Under a cotton candy cart, a front and a rear pair of legs each need tying together lengthwise. This part does that, low down, between a leg that ends at the axle and a leg that ends in a foot.

Both legs are 25 mm square steel tubes with 1.5 mm walls, upright, with their axes 296 mm apart. Our part is welded between their facing sides, its centre line 224 mm above the ground. The 12 mm axle crosses one leg 29 mm below that line, and its hole needs sound metal round it. When the foot is dragged, up to 24 N m reaches the joint.

Two per cart make 8,000 a year. The frame is coated after welding and lives outdoors.

With leg axes 296 mm apart and 25 mm legs, the gap is 271 mm, and the part is a plain tube of that length with square sawn ends.

The free choice is the section. I use 25 × 25 × 1.5 mm S235, the same stock as the legs. Its faces then lie flush with theirs, and equal walls heat evenly under the torch. At 24 N m the stress is about 24 MPa, so a thicker wall would only add weight. The lower face is 12.5 mm below the centre line, which leaves about 10 mm of leg above the axle hole.

There are no holes to drill. Powder coating follows once the frame is welded.

The model, in FreeCAD:

```python
"""Long rail."""

import FreeCAD as App
import Part
from FreeCAD import Vector

T = 1  # sheet thickness of the cabinet above the legs
CAB_W = 330
TUBE, TUBE_WALL, TUBE_R = 25, 1.5, 2.5
SOCKET = 30
LEG_X = (CAB_W - SOCKET) / 2 - 2 * T


def rounded_bar(length, size, radius):
    """Square bar along z from 0, its long edges rounded."""
    bar = Part.makeBox(size, size, length, Vector(-size / 2, -size / 2, 0))
    long_edges = [e for e in bar.Edges if abs(e.tangentAt(e.FirstParameter).z) > 0.9]
    return bar.makeFillet(radius, long_edges)


def square_tube(length, size=TUBE, wall=TUBE_WALL):
    """Along z from 0."""
    inside = size - 2 * wall
    bore = rounded_bar(length, inside, TUBE_R - wall)
    return rounded_bar(length, size, TUBE_R).cut(bore)


LONG_RAIL = dict(length=2 * LEG_X - TUBE)

result = square_tube(**LONG_RAIL)
Part.show(result)
```
